A flat ring track has to sit at a 5 degree slope on a thin upright arbor, turn with it, and still let a finger turn it to a new direction. Design the collet that holds it. Datum: a shoulder on the arbor, 2.36 mm across; above it the arbor is 1.96 mm thick.

The ring's crossbar is 1 mm brass with a 5 mm hole in an 11.5 mm hub. Its underside crosses the arbor's axis at 3.8 mm. A coil spring, 3.1 mm outside, presses down with 10 N; it must sit between 2.0 and 4.4 mm. On it stands a spacer whose foot is 3.26 mm across and 0.6 high, and should help to steady your part. Another part turns 0.4 mm below the datum. Indoors, 100 a year.

The spring's friction does the holding, so the collet needs a foot that rubs on the shoulder and a cup for the spring. At a friction of 0.2 it slips at about 10 × 0.2 × (1.1 + 1.3) = 4.8 N mm, easy for a finger on the ring.

The foot is a 3 mm pipe with a 2 mm bore, 2 mm long. Above it a 3.3 mm recess takes the spring and is open to the top, where it also receives the edge of the spacer's foot. So the collet is guided at both ends, which the short bore alone would not do well. The wall round the spring is 0.5 mm.

It then flares to 7 mm, and the top is milled off at 5 degrees as the crossbar's seat. A 4.95 mm spigot, 1 mm high and square to that seat, centres the bar for soldering. The part is turned from free-cutting brass C360; seat and spigot are milled on an angle plate.

The part in CadQuery (millimetres):

```python
"""Ring collet. The spring in its recess holds it on the arbor's shoulder, so that a finger can turn the ring; its seat slopes with the ring.

The origin is where the crossbar's underside crosses the arbor's axis, 3.8 mm above the shoulder.
"""

import cadquery as cq

GAP = 0.05
SHEET = 1
RING_COLLET_Z = 31.2
CROSSBAR_Z = 35
ARBOR_END_D = 2
ORBIT_TILT = 5
RING_SPRING = 3.1, 0.45, 2, 3.3, 2.4  # outside, wire, active coils, free and fitted length; presses the collet down with 10 N
RING_PIPE_D = 3
RING_FLARE_D = 7
RING_SPIGOT = 5
RING_RECESS = 3.3
CUP_WALL = 0.5
SPACER_Z = 35.6
RING_SPRING_Z = SPACER_Z - RING_SPRING[-1]


def shank(d, z0, z1):
    """A round length on the piece's axis."""
    return cq.Workplane("XY", origin=(0, 0, min(z0, z1))).circle(d / 2).extrude(abs(z1 - z0))


pipe, flare, foot, floor = RING_PIPE_D / 2, RING_FLARE_D / 2, RING_COLLET_Z - CROSSBAR_Z, RING_SPRING_Z - CROSSBAR_Z
seat, cup = cq.Workplane("XY").transformed(rotate=(0, -ORBIT_TILT, 0)), RING_RECESS / 2 + CUP_WALL

collet = (
    cq.Workplane("XZ")
    .moveTo(0, foot)
    .lineTo(pipe, foot)
    .lineTo(pipe, floor - 0.5)
    .lineTo(cup, floor - 0.1)
    .radiusArc((flare, -0.5), 3)
    .lineTo(flare, SHEET)
    .lineTo(0, SHEET)
    .close()
    .revolve(360, (0, 0, 0), (0, 1, 0))
)
collet = collet.cut(seat.rect(4 * flare, 4 * flare).extrude(4 * SHEET))
collet = collet.union(seat.circle((RING_SPIGOT - GAP) / 2).extrude(SHEET))
collet = collet.cut(shank(ARBOR_END_D, foot - SHEET, 2 * SHEET))
collet = collet.cut(shank(RING_RECESS, floor, 2 * SHEET))

result = collet
```
